- Winding drum for a hand-cranked 1:87 steam shovel. One piece serves two places: the working hoist, and a fixed dummy that also spaces the machinery frames.
- Datum: middle plane between the frames; near side negative.
- Frames: faces at ±6.4 and ±7.6 mm. Hoist bores are 1.8 mm. Dummy bores are 1.75 mm, with pads that reach in to ±6.2.
- Near end: a free-running gear from -7.8 to -9.8, then a collar from -9.9 to -11.4 with a D-shaped hole, 1.75 mm across, its flat 0.575 mm from the axis.
- A soft bush in the gear grips the shaft between -8.4 and -9.8, and slips at 0.7 N mm.
- Thread: 0.2 mm, 133 mm for the lift plus five spare turns. It leads off to a sheave at +3.55.
- A 4.5 mm disc turns on an axis 9 mm away.
- 10,000 a year, in moulded plastic kits.

The barrel is 4.4 mm in diameter, so a turn takes in about 14.5 mm of thread. The lift needs some nine turns. With the five spare ones they lie in a single layer about 3 mm wide, inside the 5 mm between the flanges. That space runs from -1 to +4, toward the sheave. The flanges are 7.3 mm across and clear the neighbouring disc by 3 mm. A 1 mm cross hole takes the knot.

A 3 mm core ends in shoulders at ±6.2. Between plain frame faces they leave 0.4 mm of float; on the dummy's pads they sit tight and set the spacing. The 1.6 mm shaft has a flat 0.3 mm deep where the collar goes.

It is polystyrene, parted through the axis. A seam under the soft bush would upset its slip, so a sliding sleeve forms the near end. That 5 mm has no draft and may drag.

The part in CadQuery (millimetres):

```python
"""Drum."""

import cadquery as cq

PANEL = 1.0
PLAY = 0.2
GAP = PLAY / 2
WIRE = 1.0
SHAFT_D, FLAT, LEAD_IN = 1.6, 0.3, 0.2
FRAME_IN = 6.4
FRAME_T = 1.2
FRAME_OUT = FRAME_IN + FRAME_T
GEAR_W = 2
DRUM_D = 4.4
FLANGE_D = 7.3
FLANGE_YS = (-2, 4)
KNOT_Y = 3
GEAR_Y = FRAME_OUT + PLAY
COLLAR_Y, COLLAR_L = GEAR_Y + GEAR_W + GAP, 1.5


def turned(*steps):
    """A round piece along y, from steps of (diameter, from y, to y)."""
    body = cq.Workplane("XZ")
    for d, y0, y1 in steps:
        body = body.union(cq.Workplane("XZ", origin=(0, y0, 0)).circle(d / 2).extrude(y0 - y1))
    return body


def flat(y0, y1):
    """The flat on a shaft, which drives what is cemented on it."""
    return cq.Workplane("XY", origin=(0, (y0 + y1) / 2, SHAFT_D / 2 - FLAT)).box(
        SHAFT_D, y1 - y0, SHAFT_D, centered=(True, True, False)
    )


end, tip = FRAME_IN - PLAY, -COLLAR_Y - COLLAR_L
drum = turned(
    (SHAFT_D, tip, FRAME_OUT),
    (DRUM_D - 1.4, -end, end),
    (DRUM_D, *FLANGE_YS),
    *[(FLANGE_D, y, y + PANEL) for y in FLANGE_YS],
)
drum = drum.faces("<Y").edges().chamfer(LEAD_IN)
drum = drum.cut(flat(tip, -COLLAR_Y))

# the thread is passed through and tied
knot = cq.Workplane("XY", origin=(0, KNOT_Y, 0)).circle(WIRE / 2).extrude((DRUM_D + 1) / 2, both=True)

result = drum.cut(knot)
```
